- Sets the height of a printing blade by hand, over at least 28 mm, and carries the blade's arm.
- Datum: a pin in the slider behind it, at the slider's front face.
- Slider: 25 mm wide, from 10 mm above the datum to 112 mm below. A tongue 7.95 mm wide and 2 mm high runs from 8 to 98 mm below. An M6 clamping lever screws in 48 mm below.
- Arm: 15 x 25 mm, on the front, its centre 114.5 mm below the datum when the blade is 2 mm short of its highest setting. It has two M5 threads in its end, 6 mm above and below that centre.
- Load at the blade, 123 mm in front of the slider: 120 N up and 130 N sideways.
- Made for 100 machines a year, two in each.

The post is a sawn length of 25 x 15 mm bar, 137 mm long, as wide as the slider. An 8 mm groove along its back runs on the tongue, which keeps the blade square and takes the sideways drag. It is 2.3 mm deep, so the flat faces meet and not the tongue's crest.

A 38 mm slot for the M6 stud allows 32 mm of travel and ends it at both sides. The arm's screws enter from behind, with heads sunk 5.5 mm so that they pass the slider.

The clamp is the critical point. Drag makes 130 x 0.123 = 16 N m, which over half the width needs 1.3 kN in the stud. Pressure adds about 0.5 kN at the lowest setting. A hand lever gives roughly 2 kN, so the margin is thin and has to be tested.

The model, in OpenSCAD:

```openscad
// Post. Sets a blade's height: its groove runs on the slider's tongue, and the clamping lever's stud in its slot ends the travel.
//
// z runs up and y to the rear. The brief's datum, on the slider's front face, is at (0, -99, 0); the post is drawn 2 mm short of its highest setting.

$fn = 96;
eps = 0.01;

CLEARANCE_5 = 5.5;
CLEARANCE_6 = 6.6;
COUNTERBORE_5 = 9.5;
SLIDER_W = 25;
POST_Y = [-114, -99];
POST_Z = [-127, 10];
POST_TRAVEL = [-30, 2];
LEVER_Z = -48;
TONGUE_W = 8;
TONGUE_H = 2;
BLADE_ARM_H = 25;
BLADE_ARM_Z = POST_Z[0] + BLADE_ARM_H / 2;

thickness = POST_Y[1] - POST_Y[0];
height = POST_Z[1] - POST_Z[0];

// Upright slot in the x, y plane, centred; length is overall.
module slot(length, width) {
    hull()
        for (side = [-1, 1])
            translate([0, side * (length - width) / 2])
                circle(d = width);
}

// Through hole along -z with its head sunk from z = 0.
module counterbore(d, d_head, sink, depth) {
    translate([0, 0, -depth - eps])
        cylinder(d = d, h = depth + 2 * eps);
    translate([0, 0, -sink])
        cylinder(d = d_head, h = sink + eps);
}

difference() {
    translate([-SLIDER_W / 2, POST_Y[0], POST_Z[0]])
        cube([SLIDER_W, thickness, height]);

    // groove for the slider's tongue
    translate([-TONGUE_W / 2, POST_Y[1] - TONGUE_H - 0.3, POST_Z[0] - eps])
        cube([TONGUE_W, TONGUE_H + 0.3 + eps, height + 2 * eps]);

    // slot for the clamping lever's stud
    translate([0, POST_Y[1] + eps, LEVER_Z - (POST_TRAVEL[0] + POST_TRAVEL[1]) / 2])
        rotate([90, 0, 0])
            linear_extrude(thickness + 2 * eps)
                slot(POST_TRAVEL[1] - POST_TRAVEL[0] + 6, CLEARANCE_6);

    // blade arm screws, heads at the rear
    for (z = [-6, 6])
        translate([0, POST_Y[1], BLADE_ARM_Z + z])
            rotate([-90, 0, 0])
                counterbore(CLEARANCE_5, COUNTERBORE_5, 5.5, thickness);
}
```
